Needed: the front of a toy robot's head, which closes the box, carries two snap-in eye rings and holds the upper shell's front edge. Datum: the middle of the head's front opening, z up, distances forward of the opening positive.

- Opening: 47.8 × 19.6 outside, corner radius 5, walls 1.3.
- The upper shell has two tongues at x ±10, 5 wide, reaching 1.1 forward with their tops at z 7.05. They must hook under this part as the shell swings down.
- A stay inside, with its front face at −1.5, takes a 2 mm tapping screw from behind at x 0, z 3.2. The screw reaches 4.4 past that face.
- Eye rings at x ±10.4: 10.6 outside, 7.2 bore. Each has two legs, above and below the bore, 2 wide and 1.1 thick, with 0.5 barbs pointing inward 5.2 behind the ring's back. A 1.3 wide nub on the +x side of the bore, reaching 1.3 inward, stops it turning.
- Fall of 750 mm, robot 236 g.
- 50,000 a year.

The face closes a box, so it gets a skirt that enters the opening 1.3 mm deep with 0.15 mm of room, and a rim of 46.2 × 17.4 mm that covers the joint. Injection moulded ABS gives the thin hollow form in one shot.

From the rim the sides slope forward to a smaller visor, 7.7 mm ahead of the opening. It is hollow behind, with a front wall of 1.3 mm. The skirt is notched at x ±10, and the upper shell's tongues pass there and hook beneath the rim with 0.1 mm to spare. One boss runs back to the stay, with a 1.6 mm pilot for the screw.

Each eye sits in a pocket 1.3 mm deep round a 7.0 mm pupil. The pupil continues backward as a sleeve, and the ring's barbs catch behind its end with 0.25 mm of room, so they always click in. Slots let the legs through, and a notch takes the nub.

The model, in CadQuery:

```python
"""Face plate, facing -y. Built about the height of the eyes, with y = 0 lying 16.6 behind the head's front opening.

HEAD_Z, HEAD_LOW and FACE_SCREW_Z are heights above the robot's wheel axle.
"""

import math
import cadquery as cq

WALL = 1.3
DRAFT = 0.7
PLAY = 0.1  # a side, between pieces at rest
BARB = 0.5
SNAP_ROOM = 0.25  # behind a square barb, so that it always clicks in
LEAD_IN = 0.3
PILOT_D = 1.6
BOSS_D = 4.2
HEAD_Z, HEAD_W, HEAD_H, HEAD_R = 68.8, 47.8, 19.6, 5
HEAD_FRONT = -16.6
HEAD_LOW = HEAD_Z - HEAD_H / 2
FACE_W, FACE_H, FACE_R, FACE_RIM, FACE_SKIRT = 46.2, 17.4, 4.2, 1.2, 1.3
FACE_SCREW_Z = 72
FACE_STAY_Y = -14.3
FACE_STAY_T = 1.8
TONGUE_X = 10
TONGUE_W = 5
VISOR_W, VISOR_H, VISOR_Y, VISOR_RECESS = 34.4, 14, -24.3, 0.5
EYE_X = 10.4
EYE_D = 10.6
EYE_BORE = 7.2
EYE_SUNK = 1.3
EYE_NUB = 1.3
EYE_LEG_W, EYE_LEG_L, EYE_LEG_T = 2, 5.2, 1.1
SIDES = (-1, 1)


def tan(degrees):
    return math.tan(math.radians(degrees))


FACE_STAY_HALF = FACE_STAY_T / 2 - (FACE_SCREW_Z - 2 - HEAD_LOW - WALL) * tan(DRAFT)  # at the screw


def front(level):
    """Workplane in x and z, with levels along -y."""
    return cq.Workplane("XZ", origin=(0, -level, 0))


def frame(width, height, radius):
    return cq.Sketch().rect(width, height).vertices().fillet(radius)


def bore(inset):
    return frame(HEAD_W - 2 * inset, HEAD_H - 2 * inset, HEAD_R - inset)


def prism(sketch, start, end):
    """Extrudes a sketch from level start to level end."""
    return front(start).placeSketch(sketch).extrude(end - start)


def funnel(sketch0, sketch1, start, end):
    """Ruled loft from a sketch at level start to another at level end."""
    far = sketch1.moved(cq.Location(cq.Vector(0, 0, end - start)))
    return front(start).placeSketch(sketch0, far).loft(ruled=True)


def pegs(places, diameter, start, end, draft=DRAFT):
    """Round bosses or holes from level start to level end, narrowing on their way."""
    length = abs(end - start)
    narrow = diameter / 2 - length * tan(draft)
    origin, direction = cq.Vector(0, 0, 0), cq.Vector(0, 0, math.copysign(1, end - start))
    if draft:
        peg = cq.Solid.makeCone(diameter / 2, narrow, length, origin, direction)
    else:
        peg = cq.Solid.makeCylinder(diameter / 2, length, origin, direction)
    return front(start).pushPoints(places).eachpoint(lambda loc: peg.moved(loc), True)


eyes = [(side * EYE_X, 0) for side in SIDES]
glass, back = -VISOR_Y - VISOR_RECESS, -HEAD_FRONT
base, screw = back + FACE_RIM, [(0, FACE_SCREW_Z - HEAD_Z)]
rim = frame(FACE_W, FACE_H, FACE_R)

face = prism(rim, back, base).union(
    funnel(rim, frame(VISOR_W, VISOR_H, VISOR_H / 2 - 0.1), base, -VISOR_Y)
)

# Skirt that enters the head, and the hollow behind
room = bore(WALL + 1.5 * PLAY + 1.2)
face = (
    face.union(prism(bore(WALL + 1.5 * PLAY), back - FACE_SKIRT, back))
    .cut(prism(room, back - FACE_SKIRT, base))
    .cut(funnel(room, frame(VISOR_W - 0.6, VISOR_H - 1.6, VISOR_H / 2 - 1.3), base, glass - WALL))
)
tongues = (
    front(back - FACE_SKIRT)
    .pushPoints([(side * TONGUE_X, HEAD_H / 2) for side in SIDES])
    .rect(TONGUE_W + 0.6, HEAD_H)
    .extrude(FACE_SKIRT)
)
face = face.cut(tongues)

# Screw boss, and its pilot hole with a lead-in
mouth = FACE_STAY_HALF - FACE_STAY_Y
face = (
    face.union(pegs(screw, BOSS_D + 0.1, glass - 0.6, mouth))
    .cut(pegs(screw, PILOT_D, mouth, glass - 2, 0))
    .cut(pegs(screw, PILOT_D + 2 * 0.2, mouth, mouth + 0.2, 45))
)

face = face.union(pegs(eyes, EYE_D + 3.2, glass - 0.6, glass - EYE_SUNK - 1.2, 0))
face = face.cut(front(glass).slot2D(2 * EYE_X + VISOR_H - 2, VISOR_H - 2).extrude(VISOR_RECESS))

# Ring grooves round the pupils, each notched for the ring's nub
face = face.cut(pegs(eyes, EYE_D + 0.9, glass, glass - EYE_SUNK, 0))

# Slots for the rings' legs, which catch behind the pupils
seat, pupil, reach = glass - EYE_SUNK, EYE_BORE - 2 * PLAY, EYE_BORE / 2 + EYE_LEG_T + BARB + PLAY
face = face.cut(front(seat - 1.5).pushPoints(eyes).rect(EYE_LEG_W + 0.3, 2 * reach).extrude(1.5))

# Straight pupils with a lead-in at the tip
tip = glass + 0.2
face = (
    face.union(pegs(eyes, pupil, seat - 1.2, tip - LEAD_IN, 0))
    .union(pegs(eyes, pupil, tip - LEAD_IN, tip, 45))
    .union(pegs(eyes, pupil, seat - 1.2, seat - EYE_LEG_L + SNAP_ROOM))
    .cut(pegs(eyes, pupil - 2.5, seat - EYE_LEG_L, seat - 1.2))
)

nub_in, nub_out = EYE_BORE / 2 - EYE_NUB - PLAY, EYE_D / 2
nubs = (
    front(seat)
    .pushPoints([(x + (nub_in + nub_out) / 2, 0) for x, _ in eyes])
    .rect(nub_out - nub_in, EYE_NUB + 2 * PLAY)
    .extrude(EYE_SUNK + 1)
)
face = face.cut(nubs)

result = face
```
